At the end of each drone arm one part carries the motor and its controller on the tube.

Datum: rotor axis and tube axis; x outward, z up.
- Tube: 50 mm, ending at x = 26, with a 5.2 mm hole in its top at x = -20.
- Motor: foot 103 mm across at z = 30.5, M5 threads at x, y = ±32.5. Its 42 mm bearing bore is open below; the bearing starts at z = 36, on a spring washer 1.5 mm high. Under the bearing the shaft's washer, 24 mm across, and its bolt head turn, down to z = 29.6.
- Controller: 63 × 112 mm, centred at x = -105, standing on z = 30.5, M3 threads at x = -105 ±26.5, y = ±51. Its leads leave downward near both ends: wires at x = -112.5 to -88.5, y = ±46.5, and a plug at x = -103.5, y = ±33.6.
- Below the tube: a bracket with M5 screws at x = ±17, y = ±32; a strap with M4 at x = -89, y = ±31.5; a guard with M4 at x = -121, y = ±39.
- Loads: 590 N up, 35 N m about z.
- Hosed down; 12,000 a year.

Many screw places at three levels, and heat from motor and controller, point to one aluminium die casting. It is A380, parted under its plate, with threads tapped in a jig and a painted finish.

A 4.5 mm plate carries motor and controller. Under the motor a saddle 50 mm long sits on the tube. It stops 1 mm above the tube's middle, so that the bracket's screws can clamp. Those screws stand about 16 mm from the motor's, so the 590 N, 150 N a screw, hardly bends the plate. The 35 N m adds 190 N of shear at each motor screw, on a 46 mm radius.

A narrow second saddle at x = -89 steadies the controller's end. A 5 mm peg enters the tube's hole and sets the rotor's angle.

A round boss, 41.85 mm across, enters the motor's bearing bore, centres it and supports the spring washer at z = 34.5. It is hollow down to z = 27.5, 2.1 mm below the shaft's bolt. The bore leaves it 0.15 mm of play at most, which a 0.08 mm coat of paint would fill, so a cap masks the boss while the part is painted. Its bare metal stands inside the bore, out of the hose's jet. Pockets beside the saddle keep its wall even. They are 14.5 mm deep and open upward under the motor's foot, and as blind cups they would hold water after hosing. So each has a 4 mm drain, drilled through its outer wall at x = 0, z = 17.5; the drain's lower edge lies 0.5 mm below the pocket's floor. The four 7 mm cores above the bracket's screws, 9 mm deep, would hold water too: from each a slot, 3 mm wide at its floor and cast down to z = 21, leads into the pocket beside it. Two windows let the controller's leads through.

The model, in CadQuery:

```python
"""Motor mount."""

import math
import cadquery as cq

CAST_DRAFT = 1.5
TUBE_D = 50
MOUNT_TOP, MOUNT_T, CLAMP_L, CLAMP_GAP = 30.5, 4.5, 50, 1
CLAMP_SCREWS = [(x, y) for x in (-17, 17) for y in (-32, 32)]
MOTOR_SCREWS = [(x, y) for x in (-32.5, 32.5) for y in (-32.5, 32.5)]
PEG_X = -20  # clocks the mount on the tube
BEARING_D = 42
BEARING_Z = 36
ESC_X = -105
ESC_L = 63
ESC_W = 112
ESC_SCREWS = [(ESC_X + x, y) for x in (-26.5, 26.5) for y in (-51, 51)]
GUARD_SCREWS = [(-121, y) for y in (-39, 39)]
STRAP_X, STRAP_SPAN = -89, 31.5
ESC_PADS, ESC_PLUGS = (4.5, 46.5), (1.5, 33.6)


def tan(degrees):
    return math.tan(math.radians(degrees))


def outline(corners, z, inset=0):
    """A wire at z through square corners (x, y), or (x, y, radius) where they are rounded, moved inward by inset."""
    if sum(a[0] * b[1] - a[1] * b[0] for a, b in zip(corners, corners[1:] + corners[:1])) < 0:
        corners = corners[::-1]
    points = [cq.Vector(c[0], c[1], 0) for c in corners]
    path = cq.Workplane("XY", origin=(0, 0, z))
    for k, p in enumerate(points):
        r = corners[k][2] if len(corners[k]) > 2 else 0
        u = (p - points[k - 1]).normalized()
        v = (points[(k + 1) % len(points)] - p).normalized()
        turn = u.cross(v).z  # 1 at an outer corner, -1 at an inner one
        p = p + (v - u) * (turn * inset)
        if r:
            r -= turn * inset
        start, middle, end = p - u * r, p + (v - u) * (r * (1 - math.sqrt(0.5))), p + v * r
        path = path.lineTo(start.x, start.y) if k else path.moveTo(start.x, start.y)
        if r:
            path = path.threePointArc((middle.x, middle.y), (end.x, end.y))
    return path.close().val()


def across(*half):
    """The corners of an upper half, and their mirror image across y = 0."""
    return [*half, *((c[0], -c[1], *c[2:]) for c in half[::-1])]


def slab(x0, x1, y0, y1, r=0):
    return [(x0, y0, r), (x1, y0, r), (x1, y1, r), (x0, y1, r)]


def prism(corners, z0, z1, draft):
    """The outline raised from z0 to z1; with draft it narrows toward z1."""
    return cq.Solid.makeLoft([outline(corners, z0), outline(corners, z1, abs(z1 - z0) * tan(draft))], True)


def cone(d, z0, z1, draft, at=(0, 0)):
    """A round boss or pin, d across at z0; with draft it narrows toward z1, with negative draft it widens."""
    h = abs(z1 - z0)
    return cq.Solid.makeCone(d / 2, d / 2 - h * tan(draft), h, cq.Vector(*at, z0), cq.Vector(0, 0, 1 if z1 > z0 else -1))


def add(body, *solids):
    for solid in solids:
        body = body.union(solid)
    return body


def cut(body, *solids):
    for solid in solids:
        body = body.cut(solid)
    return body


def hole(at, along, d, depth, **how):
    return dict(at=at, along=along, d=d, depth=depth, **how)


PITCH = {2.5: 0.45, 3: 0.5, 4: 0.7, 5: 0.8, 6: 1, 8: 1.25, 10: 1.5, 12: 1.75}


def tapped(at, along, size, depth, full=None):
    return hole(at, along, round(size - PITCH[size], 1), depth, tap=size, tap_depth=full or depth)


def drill(body, holes):
    for h in holes:
        r, at, along = h["d"] / 2, cq.Vector(*h["at"]), cq.Vector(*h["along"])
        body = cut(
            body,
            cq.Solid.makeCylinder(r, h["depth"], at, along),
            cq.Solid.makeCone(r, 0, r / tan(59), at + along * h["depth"], along),
        )
        if size := h.get("tap"):
            body = body.cut(cq.Solid.makeCylinder(size / 2, h["tap_depth"], at, along))
    return body


UP, DOWN = (0, 0, 1), (0, 0, -1)
MOUNT_UNDER = MOUNT_TOP - MOUNT_T
MOUNT_HOLES = [
    *(tapped((x, y, CLAMP_GAP), UP, 5, 17, 13) for x, y in CLAMP_SCREWS),
    *(tapped((x, y, MOUNT_TOP), DOWN, 4, MOUNT_T + 2) for x, y in GUARD_SCREWS),
    *(tapped((STRAP_X, y, CLAMP_GAP), UP, 4, 14, 10) for y in (-STRAP_SPAN, STRAP_SPAN)),
    *(hole((0, s * 30, 17.5), (0, -s, 0), 4, 4.2) for s in (-1, 1)),  # the last two drain the pockets
]
WAVE_H = 1.5


def tube(d, x0, x1):
    return cq.Workplane("YZ", origin=(x0, 0, 0)).circle(d / 2).extrude(x1 - x0)


def mount_pockets():
    """They keep the saddle's wall even."""
    return [
        cq.Workplane(obj=prism(slab(-22, 22, s * 10, s * 27, 1.5), MOUNT_TOP, 16, 3))
        .cut(tube(TUBE_D + 7, -60, 60))
        .cut(cone(BEARING_D + 1, 40, 0, -3))
        for s in (-1, 1)
    ]


def esc_wells(grow):
    """Round the wire pads and the sealed plug at each end of the controller's board."""
    (x, y), (u, v) = ESC_PADS, ESC_PLUGS
    left, right, far, near, w = x - 15.3 - grow, x + 15 + grow, y + 4 + grow, y - 4.5 - grow, 5.6 + grow
    corners = [(left, near, 2), (u - w, near, 1), (u - w, v - 7 - grow, 1), (u + w, v - 7 - grow, 1), (u + w, near, 1), (right, near, 2), (right, far, 2), (left, far, 2)]
    return [[(ESC_X + a, s * b, r) for a, b, r in corners] for s in (-1, 1)]


def mount_casting():
    x0, x1, y = ESC_X - ESC_L / 2, ESC_X + ESC_L / 2, ESC_W / 2
    straps = [(STRAP_X, -STRAP_SPAN), (STRAP_X, STRAP_SPAN)]
    plate = across((x0, y, 4), (x1, y, 4), (x1, 30, 5), (-42, 30, 3), (-42, 40.5, 6), (41, 40.5, 8))
    piece = cq.Workplane(obj=prism(plate, MOUNT_UNDER, MOUNT_TOP, CAST_DRAFT))
    piece = add(piece, prism(slab(-CLAMP_L / 2, CLAMP_L / 2, -29.5, 29.5, 2), MOUNT_UNDER, CLAMP_GAP, CAST_DRAFT))  # saddle
    piece = add(piece, *(cone(12, MOUNT_UNDER, CLAMP_GAP, CAST_DRAFT, at) for at in CLAMP_SCREWS))
    piece = add(piece, prism(slab(STRAP_X - 3, STRAP_X + 3, -STRAP_SPAN, STRAP_SPAN), MOUNT_UNDER, CLAMP_GAP, CAST_DRAFT))  # second saddle, under the controller
    piece = add(piece, *(cone(10.5, MOUNT_UNDER, CLAMP_GAP, CAST_DRAFT, at) for at in straps))
    piece = cut(piece, tube(TUBE_D, x0 - 1, 60), *mount_pockets())
    piece = cut(piece, *(cone(3.8, CLAMP_GAP, 14, 2, at) for at in CLAMP_SCREWS), *(cone(7, MOUNT_TOP, 21.5, 3, (x, y * 1.02)) for x, y in CLAMP_SCREWS))  # cored bosses
    piece = cut(piece, *(prism(slab(x - 2, x + 2, 0.78 * y, y), MOUNT_TOP, 21, 3) for x, y in CLAMP_SCREWS))  # slots that drain them into the pockets
    piece = cut(piece, *(cone(6, MOUNT_TOP, 18, 3, at) for at in straps))
    piece = add(piece, cone(5, MOUNT_UNDER, TUBE_D / 2 - 2, 3, (PEG_X, 0)))
    piece = add(piece, cone(BEARING_D - 0.15, MOUNT_TOP, BEARING_Z - WAVE_H, CAST_DRAFT))  # centres the motor and carries the wave spring; masked from paint
    piece = cut(piece, cone(33, MOUNT_UNDER + 1.5, BEARING_Z, -CAST_DRAFT))
    piece = cut(piece, *(prism(window, MOUNT_UNDER, MOUNT_TOP, -CAST_DRAFT) for window in (*esc_wells(0.4), slab(-70, -46, -18, 18, 5))))
    piece = cut(piece, prism(slab(-127, -96, -20, 20, 4), MOUNT_TOP, MOUNT_UNDER + 2.5, 10))
    return cut(piece, *(cone(d, MOUNT_UNDER, MOUNT_TOP, -CAST_DRAFT, at) for d, places in ((5.4, MOTOR_SCREWS), (3.3, ESC_SCREWS)) for at in places))


blank = mount_casting()
result = drill(blank, MOUNT_HOLES)
```
